I need the body that holds the tensioning gears of a hand-held strapping tool. Origin: feed wheel's axis; u toward the motor, w up, y across, in mm.

- Feed shaft, along y: needle bearing 16 × 22 × 12 at y 5 to 17. Its worm wheel, 37 across, sits beyond, up to y 35.3, and goes in from the far side. A lid closes that at y 45 with M4 screws at u, w ±17.5; its 38 mm spigot sits in the gear room and carries the shaft's end bearing, 12 × 18 × 12.
- Worm, along u, at y 24, w 25.6: bearings 8 × 12 × 8 from u −16.7, 22 × 28 × 10 from u 25.5, thrust bearing 15 × 28 × 9 from u 36. End load 4.4 kN toward the motor.
- Motor: M30 × 1.5 nose, its end at u 45.
- Pivot bush 12 × 10 at (−16.8, 28.8), 6 kN.
- Wheel cover at y 5: M5 at (−1.4, 25.1) and (21.2, 5.1), 6 mm dowel at (21.5, 21.6).
- Spring, 8.5 across, on top at (47.9, 42.5).

Grease inside, dirt outside; the packer lifts it each cycle. 1,200 a year.

The packer lifts this piece every cycle, so it is aluminium: A356, cast in a permanent mould with 1.5° of draft, machined and painted.

The worm's bearings and the shaft's 16 mm bearing are seated in one body, and the gear room's bore centres the lid, which carries the shaft's far end. Together they keep worm and wheel at their 25.6 mm centres. The gear room is 38 mm across with walls of about 4 mm, open at the far side for the shaft with its wheel.

The worm's bores step down from the motor end, so bearings and worm all go in through the neck. The motor's nose screws in behind them and takes the 4.4 kN end load from the thrust bearing, so the neck has 6 to 7 mm of metal round most of the thread. Cup seats are 0.03 mm under size, to hold in aluminium.

A web stiffens the neck from below. A 9 mm pocket in the neck's top seats the spring and leaves 1.7 mm over the thread; a tapped hole beside the neck lets grease in. The upper cover screw's hole opens into the worm's room 7.75 mm below the cover's face. Along a dry thread grease would creep out, and the worm turns only 8.5 mm below that face. So this screw is set in medium-strength thread sealant, on a degreased thread; it lets go with a key, and is renewed each time the cover has been off. The screw is an M5 × 35: the cover seats its head 27.5 mm from the face, so it reaches 7.5 mm into the housing and ends 1 mm short of the worm. A 40 mm screw would run into the worm.

CAD program (FreeCAD, mm):

```python
"""Gear housing."""

import FreeCAD as App
import Part
from FreeCAD import Vector
from math import asin, atan2, copysign, cos, degrees, hypot, pi, radians, remainder, sin, tan

GRIP, SOFT_GRIP = 0.02, 0.03  # a hole is this much under size where it is to hold: a dowel pin, a drawn needle cup
DRAFT = 1.5
MID_Y = 24  # axis of worm and motor
ROCKER_SPRING_X, ROCKER_SPRING_SEATS = 110, (70.5, 99)
WHEEL_X = 64
WHEEL_Z = 26
ROCKER_AT = (46, 54)
MOTOR_TILT = 2.5
GEAR_Y = 5
LID_Y = 45
COVER_SCREWS, COVER_DOWEL = [(61.5, 51), (85, 32)], (84.5, 48.5)  # the dowel stands clear of the worm's bearing
MODULE = 1.5
TEETH = 22
WORM_D = 18
GEAR_ROOM = 38
GEAR_FLOOR = 17
LID_SCREW = 17.5
WORM_ROOM = 22.5
WORM_FLOOR = -8.5
COLLAR_U = 25.5
THRUST_U = 36
NOSE_U = 45
NECK_U = 63
NECK_R = 22
MOTOR_THREAD = 30
GREASER = (37, 16.5)
GREASER_Y = 3


def turned(point, angle):
    c, s = cos(radians(angle)), sin(radians(angle))
    return point[0] * c - point[1] * s, point[0] * s + point[1] * c


def on_cover(point):
    return point[0] - WHEEL_X, point[1] - WHEEL_Z


def on_rocker(point):
    return turned(on_cover(point), -MOTOR_TILT)


HELIX = degrees(asin(MODULE / WORM_D))
LEAD = pi * MODULE / cos(radians(HELIX))
GEAR_R = TEETH * LEAD / 2 / pi
CENTRES = WORM_D / 2 + GEAR_R
DOWN = Vector(0, 0, -1)
AHEAD = Vector(-1, 0, 0)
NEAR = Vector(0, -1, 0)
FAR = Vector(0, 1, 0)
PITCHES = {3: 0.5, 4: 0.7, 5: 0.8, 6: 1, 10: 1.5}


def lathe(profile):
    """A round body from its (radius, z) outline."""
    points = [Vector(r, 0, z) for r, z in profile]
    face = Part.Face(Part.makePolygon(points + points[:1]))
    return face.revolve(Vector(0, 0, 0), Vector(0, 0, 1), 360)


def bore(at, along, d, depth, tap=0, tap_depth=0, ream=0, flat=False):
    """The body of a drilled, reamed or tapped hole."""
    r, mouth = d / 2, (tap or ream or d) / 2
    profile = [(0, -2), (mouth, -2)]
    if tap or ream:
        length = tap_depth or depth - 0.5
        profile += [(mouth, length), (r, length)]
    profile += [(r, depth), (0, depth + (0 if flat else 0.6 * r))]
    body = lathe(profile)
    body.Placement = App.Placement(at, App.Rotation(Vector(0, 0, 1), along))
    return body


def tapped(at, along, size, length, depth=0):
    pitch = PITCHES[size]
    return bore(at, along, round(size - pitch, 1), depth or length + 2 * pitch, size, length)


def reamed(at, along, d, depth):
    return bore(at, along, round(d - 0.2, 1), depth, ream=d)


def belt(wheels, y, taper=DRAFT):
    """The body in a belt laid anticlockwise round circles (x, z, radius) at MID_Y, narrowing towards y.

    A circle of negative radius lies outside the belt and bends it inwards.
    """
    normals = []
    for (x0, z0, r0), (x1, z1, r1) in zip(wheels, wheels[1:] + wheels[:1]):
        heading = atan2(z1 - z0, x1 - x0) - asin((r1 - r0) / hypot(x1 - x0, z1 - z0))
        normals.append(Vector(sin(heading), 0, -cos(heading)))

    # the points of each bend, at either end of the body
    rims = []
    for level, inset in ((MID_Y, 0), (y, abs(y - MID_Y) * tan(radians(taper)))):
        rim = []
        for (x, z, r), before, after in zip(wheels, normals[-1:] + normals[:-1], normals):
            centre = Vector(x, level, z)
            if r:
                middle = (before + after).normalize()
                rim.append([centre + out * (r - inset) for out in (before, middle, after)])
            else:
                rim.append([centre - (before + after) * (inset / (1 + before.dot(after)))])
        rims.append(rim)

    # end faces
    faces = []
    for rim in rims:
        edges = []
        for bend, following in zip(rim, rim[1:] + rim[:1]):
            if len(bend) == 3:
                edges.append(Part.Arc(*bend).toShape())
            edges.append(Part.makeLine(bend[-1], following[0]))
        faces.append(Part.Face(Part.Wire(edges)))

    # drafted sides
    start, end = rims
    for i, (x, z, r) in enumerate(wheels):
        if r:
            angle = degrees(normals[i - 1].getAngle(normals[i]))
            slope = Part.makeLine(start[i][0], end[i][0])
            faces.append(slope.revolve(Vector(x, 0, z), Vector(0, -r, 0), angle))
        j = (i + 1) % len(wheels)
        corners = [start[i][-1], start[j][0], end[j][0], end[i][-1]]
        faces.append(Part.Face(Part.makePolygon(corners + corners[:1])))
    return Part.Solid(Part.Shell(faces))


def rounded(corners, radius):
    """The circles that round off the corners of an anticlockwise outline."""
    wheels = []
    for a, b, c in zip(corners[-1:] + corners[:-1], corners, corners[1:] + corners[:1]):
        before = atan2(b[1] - a[1], b[0] - a[0])
        turn = remainder(atan2(c[1] - b[1], c[0] - b[0]) - before, 2 * pi)
        r = copysign(radius, turn)
        reach, middle = r / cos(turn / 2), before + turn / 2
        wheels.append((b[0] - reach * sin(middle), b[1] + reach * cos(middle), r))
    return wheels


def gear_housing_body():
    ear = on_rocker(ROCKER_AT)
    # gear box
    box = [(-18, -18, 5), (22, -18, 5), (27, 41, 0), (-7, 35.5, 5.5), (ear[0] - 1, ear[1] + 0.5, 5.5)]
    housing = belt(box, 13)
    housing = housing.fuse(belt(box, LID_Y))
    # face for the wheel cover
    face = [(0, 0, 14.5), (21, -9, 5.5), (23.5, 31, 3), (*ear, 8.3)]
    housing = housing.fuse(belt(face, GEAR_Y))
    # lug
    lug = [(4, 30, 0), (19, 30, 0), (15.5, 47, 0), (6.5, 47, 0)]
    housing = housing.fuse(belt(lug, 8))
    # web under the neck
    web = rounded([(24, -14), (38, -14), (44, -4), (58, 4), (58, 12), (24, 12)], 3)
    for y in (MID_Y - 7, MID_Y + 7):
        housing = housing.fuse(belt(web, y, taper=3))
    # pad for the grease screw
    pad = [(*GREASER, 6), (GREASER[0] + 6, 26, 0), (29, 26, 0), (29, GREASER[1] - 6, 0)]
    housing = housing.fuse(belt(pad, GREASER_Y))
    length = MID_Y - 2.5
    boss = Part.makeCone(8, 8 - length * tan(radians(3)), length, Vector(49, MID_Y, CENTRES - 1), NEAR)
    housing = housing.fuse(boss)
    profile = [(22, 0), (22, 14), (25, 18.5), (33, 20), (NECK_U, NECK_R), (NECK_U, 0), (22, 0)]
    neck = Part.Face(Part.makePolygon([Vector(u, MID_Y + r, CENTRES) for u, r in profile]))
    neck = neck.revolve(on_neck(0), Vector(1, 0, 0), 360)
    return housing.fuse(neck).removeSplitter()


def on_neck(u):
    return Vector(u, MID_Y, CENTRES)


def in_rocker(point, y):
    u, w = on_rocker(point)
    return Vector(u, y, w)


LID_SCREWS = [(u * LID_SCREW, w * LID_SCREW) for u in (-1, 1) for w in (-1, 1)]
GEAR_FRONT_HOLES = [
    bore(in_rocker(ROCKER_AT, GEAR_Y), FAR, 11.8, 10.8, ream=12, flat=True),
    bore(in_rocker(COVER_DOWEL, GEAR_Y), FAR, 5.8, 6.8, ream=6 - GRIP, flat=True),
    # the first opens into the worm's room: its screw is set in thread sealant and reaches 7.5 in, no further
    tapped(in_rocker(COVER_SCREWS[0], GEAR_Y), FAR, 5, 10), tapped(in_rocker(COVER_SCREWS[1], GEAR_Y), FAR, 5, 10),
    tapped(Vector(GREASER[0], GREASER_Y, GREASER[1]), FAR, 4, 8, 14)]
GEAR_REAR_HOLES = [
    reamed(Vector(0, GEAR_FLOOR, 0), NEAR, 22 - SOFT_GRIP, GEAR_FLOOR - GEAR_Y + 2),  # for HN1612
    *[tapped(Vector(u, LID_Y, w), NEAR, 4, 7.2) for u, w in LID_SCREWS]]
GEAR_NECK_HOLES = [
    bore(on_neck(NECK_U), AHEAD, 28.5, NECK_U - THRUST_U + 0.5, MOTOR_THREAD, NECK_U - NOSE_U + 2.5, flat=True),
    bore(on_neck(NECK_U), AHEAD, WORM_ROOM, NECK_U - WORM_FLOOR, flat=True),
    bore(on_neck(WORM_FLOOR), AHEAD, 11.8, 9.5, ream=12 - SOFT_GRIP, flat=True)]  # for HK0808
COLLAR_SEAT = bore(on_neck(NECK_U), AHEAD, 28 - SOFT_GRIP, NECK_U - COLLAR_U, flat=True)  # for HK2210
SPRING_U, SPRING_W = on_rocker((ROCKER_SPRING_X, ROCKER_SPRING_SEATS[0]))
GEAR_TOP_HOLES = [bore(Vector(SPRING_U, MID_Y, SPRING_W + 4), DOWN, 9, 4.15, flat=True)]

housing = gear_housing_body().cut(Part.makeCylinder(GEAR_ROOM / 2, LID_Y, Vector(0, GEAR_FLOOR, 0), FAR))
for hole in GEAR_FRONT_HOLES + GEAR_REAR_HOLES + GEAR_NECK_HOLES + GEAR_TOP_HOLES + [COLLAR_SEAT]:
    housing = housing.cut(hole)

result = housing.removeSplitter()
Part.show(result)
```
